A tool's handle has two crossbars, 200 mm long between the end plates that close them for good. Each bar also houses four air push-button valves. x runs along the bar from its middle.

The valves sit in a front plate, 196 × 38 × 3 mm, at x ±20 and ±60 mm. They are piped outside the bar, and then the plate is screwed on with M5 at x ±88. Behind the plate they are at most 22 mm across and 15 mm deep. Their 4 mm tubes leave to the rear and bend at a radius of 12.5 mm.

Into the upper bar a 14 mm sheath enters from the rear at x 0, and two 4 mm tubes side by side at x −40. The lower bar gets its tubes through an end plate. People lean on the bars with up to 400 N. 240 a year.

Square steel tube is housing and crossbar at once, so the part is a sawn length of 50 × 50 × 3 mm in S235, which welds to its end plates.

The front has a window of 152 by 30 mm. The row of valves measures 142 by 22 mm, so the piped plate drops in with 4 to 5 mm all round and still rests on 4 mm of wall above and below. The M5 screws need threads in the 3 mm wall, which is enough for a cover.

The valves end 15 mm behind the front face, and the rear wall's inside is at 47 mm. The 32 mm between them let the tubes turn at their 12.5 mm radius. At the rear are a 16 mm hole for the sheath and a 10 mm hole for the pair. Both bars get them, so that there is one part to make and stock; in the lower bar they stay empty.

CAD program (CadQuery, mm):

```python
"""Button box."""

import cadquery as cq

BUTTON_BOX = dict(w=50, h=50, wall=3, r=6, l=200)
TUBE_HOLE = 16
BUTTON_PLATE, BUTTON_WINDOW = dict(screws=176), dict(l=152, w=30, r=6)
SIGNAL_HOLE = dict(d=10, x=-40)


def box_tube(s, x0, x1):
    """A length of rectangular tube along x, s.w wide in y and s.h high in z."""
    wall = s["wall"]
    section = cq.Workplane("YZ", origin=(x0, 0, 0))
    outer = section.rect(s["w"], s["h"]).extrude(x1 - x0).edges("|X").fillet(s["r"])
    inner = (
        section.rect(s["w"] - 2 * wall, s["h"] - 2 * wall)
        .extrude(x1 - x0)
        .edges("|X")
        .fillet(s["r"] - wall)
    )
    return outer.cut(inner)


PLATE_SCREWS = [(side * BUTTON_PLATE["screws"] / 2, 0) for side in (-1, 1)]

window = (
    cq.Workplane("XY")
    .rect(BUTTON_WINDOW["l"], BUTTON_WINDOW["w"])
    .extrude(BUTTON_BOX["h"])
    .edges("|Z")
    .fillet(BUTTON_WINDOW["r"])
)
plate_taps = (
    cq.Workplane("XY", origin=(0, 0, BUTTON_BOX["h"] / 2))
    .pushPoints(PLATE_SCREWS)
    .circle(5 / 2)
    .extrude(-2 * BUTTON_BOX["wall"])
)
underside = cq.Workplane("XY", origin=(0, 0, -BUTTON_BOX["h"] / 2))
box_inlet = underside.circle(TUBE_HOLE / 2).extrude(2 * BUTTON_BOX["wall"])
signal_inlet = (
    underside.center(SIGNAL_HOLE["x"], 0)
    .circle(SIGNAL_HOLE["d"] / 2)
    .extrude(2 * BUTTON_BOX["wall"])
)

box = (
    box_tube(BUTTON_BOX, -BUTTON_BOX["l"] / 2, BUTTON_BOX["l"] / 2)
    .cut(window)
    .cut(plate_taps)
    .cut(box_inlet)
    .cut(signal_inlet)
)

result = box
```
